Between the motor and the wheel of a small floor robot, two reductions of 4:1 meet on one shaft, and this gear joins them; 100,000 are needed a year. It turns on a fixed 2 mm steel pin between two bosses 7.5 mm apart; measured from the inner boss, an acetal motor pinion of 12 teeth, module 0.5 and profile shift +0.3 reaches from -0.1 to 3.9, and an acetal wheel of 48 teeth, module 0.5 and shift -0.3 lies from 3.6 to 7.1, each at a centre distance of 15. At peak it passes on 0.023 N m, it runs at about 1,160 rpm, and it gets grease only once.

Both neighbours are acetal, so this gear is nylon (PA6): unlike plastics wear less on each other than acetal on acetal. At this number it is moulded, wheel and pinion in one piece, so no joint has to carry the torque.

The centre distance of 15 fixes the teeth: 48 against the motor pinion, and 12 toward the next wheel. The small pinion has a shift of +0.3, which thickens its roots, and the wheel has -0.3 to match. The wheel's teeth are thinned by 0.1 mm for backlash.

The wheel is 3 mm wide. The pinion is 4.3 long, so it covers the whole 3.5 mm face of its partner. Peak tooth force there is 0.023 / 0.003 = 7.7 N, about 18 MPa at the root.

A recess leaves a web of 1.7 mm between hub and rim, so the rim shrinks evenly. The bore is 2.1 mm, and the length of 7.3 leaves 0.2 mm of end play.

The part in CadQuery (millimetres):

```python
"""First gear."""

from math import acos, cos, degrees, pi, radians, sin, tan
import cadquery as cq

PIN = 2
FINE = 0.5
PINION_Z = 12
WHEEL_Z = 48
SHIFT = 0.3
FIRST_W = 2.3
SECOND_W = 5.8


def polar(r, angle):
    return r * cos(radians(angle)), r * sin(radians(angle))


def turned(*profile):
    """A profile of (r, z) revolved about z."""
    return cq.Workplane("XZ").polyline(profile).close().revolve(360, (0, 0), (0, 1))


def pilot(d, z0, z1):
    """A bore with a lead-in at z0."""
    lead = 0.3
    return turned((0, z0), (d / 2 + lead, z0), (d / 2, z0 + lead), (d / 2, z1), (0, z1))


def gear_outline(module, teeth, shift, backlash=0, z=0):
    """Involute teeth of 20 degrees, the first on the x axis."""
    pitch, alpha = module * teeth / 2, radians(20)
    base, tip, root = pitch * cos(alpha), pitch + module * (1 + shift), pitch - module * (1.25 - shift)

    def involute(a):
        return tan(a) - a

    def half(r):
        thickness = module * (pi / 2 + 2 * shift * tan(alpha)) - backlash
        return degrees(thickness / (2 * pitch) + involute(alpha) - involute(acos(min(base / r, 1))))

    step = 360 / teeth
    flank = [(r, half(r)) for r in (base, 0.6 * base + 0.4 * tip, tip)]
    foot = flank[0][1]
    outline = cq.Workplane("XY", origin=(0, 0, z)).moveTo(*polar(base, -foot))
    for k in range(teeth):
        up, down = ([polar(r, k * step + way * a) for r, a in flank] for way in (-1, 1))
        outline = (
            outline.threePointArc(up[1], up[2])
            .lineTo(*down[2])
            .threePointArc(down[1], down[0])
            .lineTo(*polar(root, k * step + foot))
            .lineTo(*polar(root, (k + 1) * step - foot))
        )
        if k < teeth - 1:
            outline = outline.lineTo(*polar(base, (k + 1) * step - foot))
    return outline.close()


def compound_gear(face, module, length):
    """A wheel of the fine pitch with a pinion on its back, and a web between hub and rim."""
    wheel = gear_outline(FINE, WHEEL_Z, -SHIFT, 0.1).extrude(face)
    pinion = gear_outline(module, PINION_Z, SHIFT, z=face).extrude(length - face)
    return (
        wheel.union(pinion)
        .cut(turned((2.8, 0), (9.6, 0), (9.4, face - 1.7), (3, face - 1.7)))
        .cut(pilot(PIN + 0.1, 0, length + 1))
    )


result = compound_gear(3, FINE, SECOND_W + 3.8 - FIRST_W)
```
